To show how far a valve has moved, two small indicators sit on one of an actuator's posts, one on each side of a moving crossarm, which pushes them along and leaves them at the end of its travel. The post is 12 mm in diameter, smooth and zinc-plated, and may stand upright, so the indicator must stay put by itself and still be easy to slide with a finger. The arm is 17 mm wide where it passes the post on both sides, and it should not hide the indicator. A handwheel of 37 mm radius turns about an axis 50 mm from the post's; 20,000 indicators are needed a year.

Friction has to hold it, so I make it a C-shaped clip with a free bore of 11.75 mm, which the post springs open by 0.25 mm. In acetal that bends the ring by only about 0.4 %, and acetal slides well on zinc. The grip will fade somewhat as the plastic creeps, which needs a test.

The gap is 80 degrees wide, or 7.5 mm at the bore. That lets the ring flex but is too narrow for the post, so a knock can't pull the clip off sideways; it is threaded on from the post's end. At 20 mm across it shows 1.5 mm beyond the arm on each side and stays 3 mm clear of the handwheel.

Solid, the ring would be over 4 mm thick and would sink as it cools. A groove cored from one face leaves 1.2 mm walls and a 1.2 mm closed face. The groove's core draws from that face; the outside and the gap are tapered the other way and draw from the closed face, so a plain two-part mould without slides makes it.

The model, in FreeCAD:

```python
"""Marker. A thin-walled C-clip that springs open on the pillar; the crossarm pushes it to the end of the stroke."""

import math
import FreeCAD as App
import Part
from FreeCAD import Vector

DRAFT = 0.6
MARKER_R = 10
MARKER_T = 5
MARKER_BORE = 11.75
MARKER_GAP = 80
MARKER_EDGE = 0.9
MARKER_WALL, MARKER_CORE_ARC = 1.2, 235
Z = Vector(0, 0, 1)


def polar(radius, angle, centre=(0, 0)):
    return centre[0] + radius * math.cos(math.radians(angle)), centre[1] + radius * math.sin(math.radians(angle))


def lean(height, angle=DRAFT):
    return height * math.tan(math.radians(angle))


inner = MARKER_BORE / 2
marker = Part.makeCone(MARKER_R, MARKER_R - lean(MARKER_T, 1), MARKER_T)
top_edges = [e for e in marker.Edges if e.CenterOfMass.z > MARKER_T - 0.01]
marker = marker.makeFillet(MARKER_EDGE, top_edges)
marker = marker.cut(Part.makeCylinder(inner, MARKER_T + 2, Vector(0, 0, -1)))

# The gap widens upwards: its sides move out as the triangle shifts along -x
corners = [Vector(0, 0, 0),
           Vector(*polar(2 * MARKER_R, -MARKER_GAP / 2)),
           Vector(*polar(2 * MARKER_R, MARKER_GAP / 2))]
shift = Vector(-lean(MARKER_T, 1) / math.sin(math.radians(MARKER_GAP / 2)), 0, MARKER_T)
gap_bottom = Part.makePolygon(corners + corners[:1])
gap_top = Part.makePolygon([p + shift for p in corners + corners[:1]])
marker = marker.cut(Part.makeLoft([gap_bottom, gap_top], True, True))

# Core: a tapered arc slot with round ends, open at the bottom
core_r = (MARKER_R + inner) / 2
core_h = MARKER_T - MARKER_WALL
half_bottom = (MARKER_R - inner - 2 * MARKER_WALL) / 2
half_top = half_bottom - lean(core_h, 1)
start = 180 - MARKER_CORE_ARC / 2
end = start + MARKER_CORE_ARC

section = Part.Face(Part.makePolygon([
    Vector(core_r - half_bottom, 0, 0),
    Vector(core_r + half_bottom, 0, 0),
    Vector(core_r + half_top, 0, core_h),
    Vector(core_r - half_top, 0, core_h),
    Vector(core_r - half_bottom, 0, 0),
]))
core = section.revolve(Vector(0, 0, 0), Z, MARKER_CORE_ARC).rotated(Vector(0, 0, 0), Z, start)
round_ends = []
for angle, turn in ((start, start + 180), (end, end)):
    centre = Vector(*polar(core_r, angle))
    half_cone = Part.makeCone(half_bottom, half_top, core_h, centre, Z, 180)
    round_ends.append(half_cone.rotated(centre, Z, turn))
core = core.multiFuse(round_ends).removeSplitter()
marker = marker.cut(core).removeSplitter()

result = marker
Part.show(result)
```
